Spray tank for a crop drone, 10 litres plus some air. Datum: midway between the four legs, in the plane of its flat underside, y to the nose, z up.
- Stands on two 16 mm cross rails at y ±100.
- Four 18 mm legs at y ±100 lean in from x ±170 at z 0 to ±123 at z 146.
- M4 fixings: legs (±137, ±86, 101.5); battery tray on top, with 4 kg of packs (±84, −90 and 54, 146); pump below (−45 and −5, 11 and 69, 0), whose body begins at y 4; flow meter (−101 and −71, 86, 70).
- The fixings are blind weld-in bosses with an 11 mm body.
- Filler neck welded on top at (0, 208), hole 68 mm. Outlet neck welded at the lowest point, (0, −48), hole 26 mm.
- Farm chemicals, sun, no pressure but the liquid's own head.
- 200 a year.

This is a closed hollow shape with a sump, needed 200 times a year, so I mould it rotationally in HDPE, which resists farm chemicals and can be welded. The grade must be UV-stabilised, as plain HDPE turns brittle in the sun. The wall is 3 mm and outside corners have a radius of 8 to 10 mm, so that the powder fills them evenly.

The inward corners are rounded to 5 mm: round the sump and the well, where the bulging sides meet the top, the tail and the snout, under the snout, and round the rib on the tail's end. If they were sharp, the wall there would come out thin and notched, and could crack and leak. Before rounding, the sump's front edge at z 0 lies at y −2, so the rounding ends at y 1.9, and the flanges of the pump's bosses begin at y 3. From an edge at y 2 it would run 2.5 mm under them.

The legs set the plan. Between them the sides bulge out to 181 mm each way, where the volume is. Behind them the tail is 230 mm wide, and its upper edges slope in as the legs do. In front a 104 mm snout passes between the legs and carries the filler, clear of the batteries. The tray's two rear bosses stand 18 mm in from the side edges of the tail's top, and the two front ones 32 mm behind the wall that faces the front legs, so that the walls there bear most of the packs' 40 N.

The sump is 40 mm deep and just fits between the rear rail and the pump. Its side floors slope, and a 62 mm round well below it gives the outlet neck a flat seat at z −64.

After moulding, fourteen 11 mm holes and the two neck holes are drilled. Welding closes them all.

The part in build123d (millimetres):

```python
"""Tank."""

import functools
import math
from build123d import *

def sin(a): return math.sin(math.radians(a))


def cos(a): return math.cos(math.radians(a))


SKID_X = 260
SKID_D = 16
LEG_Y = 100
LEG_D = 18
SPLAY = 18
FOAM_D = 34
SKID_Z = FOAM_D / 2
TEE_WALL = 2.5
RAIL_Z = 286
COLLAR_AT = 398
LEG_PAD = LEG_D / 2 + TEE_WALL + 0.5
TANK_Z = RAIL_Z + SKID_D / 2
TANK_WALL, TANK_R, TANK_H, TANK_HALF, TANK_TAIL = 3, 10, 146, 115, -162
BOSS_FLANGE, BOSS_BODY = (16, 2), (11, 14)  # blind, and spin-welded into the wall in place of moulded-in inserts
FLANK_Y = LEG_Y - LEG_PAD - BOSS_FLANGE[1]
TAIL_CREASE, TAIL_LEAN, TAIL_VEE, EAVE_Z = 72, 30, 5, 118
CHEEK_X, CHEEK_Y, CHEEK_Z = 181, 55, (55, 100)
KEEL_Y, KEEL_HALF, KEEL_Z = -172, 12, 62
SNOUT_HALF, SNOUT_END, SNOUT_RISE, SNOUT_CHIN = 52, 260, 114, 98
FILLER_Y = 208
FILLER_MOUTH = 62
INWARD_R = 5  # on the inward corners, where a sharp one would leave the moulded wall thin
SUMP_Y, SUMP_DEPTH, SUMP_HALF, SUMP_SPAN = -48, 40, 36, (100, -90, -2)  # the front edge's rounding ends short of the pump's bosses
WELL_D = 62
WELL_Z = -64
WELL_R = 8
OUTLET_MOUTH = 20
NECK_PILOT = 3
TRAY_SCREWS = (168, 144)
TRAY_SCREWS_Y = -18
PUMP_AT = (-25, 40)
PUMP_SCREWS = (40, 58)
METER_AT = (-86, 70)
LOW = (Align.CENTER, Align.CENTER, Align.MIN)
CUT = Mode.SUBTRACT
Y = Vector(0, 1, 0)
Z = Vector(0, 0, 1)


def rod(start, along, d, length, mode=Mode.ADD):
    with Locations(Plane(origin=start, z_dir=along)):
        Cylinder(d / 2, length, align=LOW, mode=mode)


def through(middle, along, d, length=80):
    rod(Vector(middle) - along * length / 2, along, d, length, CUT)


def slope(point, bearing, lean):
    """A facet through the point; its outward normal has that bearing, and leans up."""
    return Plane(origin=point, z_dir=(cos(bearing) * cos(lean), sin(bearing) * cos(lean), sin(lean)))


def faceted(planes, inset):
    with BuildPart() as p:
        Box(1200, 1200, 1200)
        for plane in planes:
            split(bisect_by=plane.offset(-inset), keep=Keep.BOTTOM)
    return p.part


def grid(across, along, middle=(0, 0)):
    return [(middle[0] + i * across / 2, middle[1] + j * along / 2) for j in (-1, 1) for i in (-1, 1)]


@functools.cache
def tank_core():
    """The facets, set in by the corner radius."""
    under, top = slope((0, 0, 0), 0, -90), slope((0, 0, TANK_H), 0, 90)
    both = lambda x, y, z, bearing, lean: [slope((x, y, z), bearing, lean), slope((-x, y, z), 180 - bearing, lean)]
    flanks = [slope((0, s * FLANK_Y, 0), s * 90, 0) for s in (1, -1)]
    wide, rear, front = SUMP_SPAN
    lean = lambda run: -math.degrees(math.atan2(run, SUMP_DEPTH))
    lumps = [
        [under, top, flanks[0], *both(0, TANK_TAIL, 0, TAIL_VEE - 90, 0), slope((0, TANK_TAIL, TAIL_CREASE), -90, TAIL_LEAN), *both(TANK_HALF, 0, 0, 0, 0), *both(TANK_HALF, 0, EAVE_Z, 0, 25)],
        [under, top, *flanks, *both(CHEEK_X, 0, 0, 0, 0), *both(CHEEK_X, CHEEK_Y, 0, 36, 0), *both(CHEEK_X, -CHEEK_Y, 0, -36, 0),
         *both(CHEEK_X, 0, CHEEK_Z[1], 0, 64), *both(CHEEK_X, 0, CHEEK_Z[0], 0, -20)],
        [under, top, slope((0, 0, 0), -90, 0), slope((0, SNOUT_RISE, 0), 90, -10), *both(SNOUT_HALF, 0, 0, 0, 0)],
        [top, slope((0, 0, 0), -90, 0), slope((0, SNOUT_END, 0), 90, 0), slope((0, SNOUT_END, SNOUT_CHIN), 90, -80), *both(SNOUT_HALF, 0, 0, 0, 0), *both(SNOUT_HALF, SNOUT_END - 26, 0, 45, 0)],
        [under, slope((0, TANK_TAIL + 30, 0), 90, 0), slope((0, KEEL_Y, 0), -90, 0), slope((0, KEEL_Y, KEEL_Z - 10), -90, 40), *both(KEEL_HALF, KEEL_Y, 0, -35, 0)],
        [slope((0, 0, 30), 0, 90), slope((0, 0, -SUMP_DEPTH), 0, -90), *both(wide, 0, 0, 0, lean(wide - SUMP_HALF)),
         slope((0, rear, 0), -90, lean(SUMP_Y - SUMP_HALF - rear)), slope((0, front, 0), 90, lean(front - SUMP_Y - SUMP_HALF)), *both(TANK_HALF - 5, 0, 0, 0, 0)],
    ]
    with BuildPart() as p:
        for lump in lumps:
            add(faceted(lump, TANK_R))
    return p.part


@functools.cache
def tank_blank():
    """Too big all round by the radius of the inward corners, which are still sharp here."""
    with BuildPart() as p:
        add(tank_core())
        offset(amount=TANK_R + INWARD_R, kind=Kind.ARC)
        with BuildPart() as well:
            rod((0, SUMP_Y, WELL_Z - INWARD_R), Z, WELL_D + 2 * INWARD_R, INWARD_R - WELL_Z - SUMP_DEPTH / 2)
            fillet(well.edges().filter_by(GeomType.CIRCLE).sort_by(Axis.Z)[0], WELL_R + INWARD_R)
    return p.part


def tank_skin():
    """The blank drawn in to size, which rounds its inward corners."""
    with BuildPart() as p:
        add(tank_blank())
        offset(amount=-INWARD_R, kind=Kind.ARC)
    return p.part


def tank_room():
    with BuildPart() as p:
        add(tank_blank())
        offset(amount=-INWARD_R - TANK_WALL, kind=Kind.ARC)
    return p.part


COLLAR_X, COLLAR_Z = SKID_X - COLLAR_AT * sin(SPLAY), SKID_Z + COLLAR_AT * cos(SPLAY)
TANK_INSERTS = [  # place on the wall, and the way out: legs, tray, pump, flow meter
    *[((i * COLLAR_X, j * FLANK_Y, COLLAR_Z - TANK_Z), Y * j) for j in (-1, 1) for i in (1, -1)],
    *[((x, y, TANK_H), Z) for x, y in grid(*TRAY_SCREWS, (0, TRAY_SCREWS_Y))],
    *[((x, y, 0), -Z) for x, y in grid(*PUMP_SCREWS, PUMP_AT)],
    *[((METER_AT[0] + s * 15, FLANK_Y, METER_AT[1]), Y) for s in (-1, 1)],
]
TANK_HOLES = [((0, FILLER_Y, TANK_H), Z, FILLER_MOUTH + 2 * NECK_PILOT), ((0, SUMP_Y, WELL_Z), -Z, OUTLET_MOUTH + 2 * NECK_PILOT),
              *[(place, out, BOSS_BODY[0]) for place, out in TANK_INSERTS]]  # each is closed by the weld of a neck or a boss

with BuildPart() as p:
    add(tank_skin())
    add(tank_room(), mode=CUT)
    for place, out, d in TANK_HOLES:
        through(place, out, d, 10)

result = p.part
```
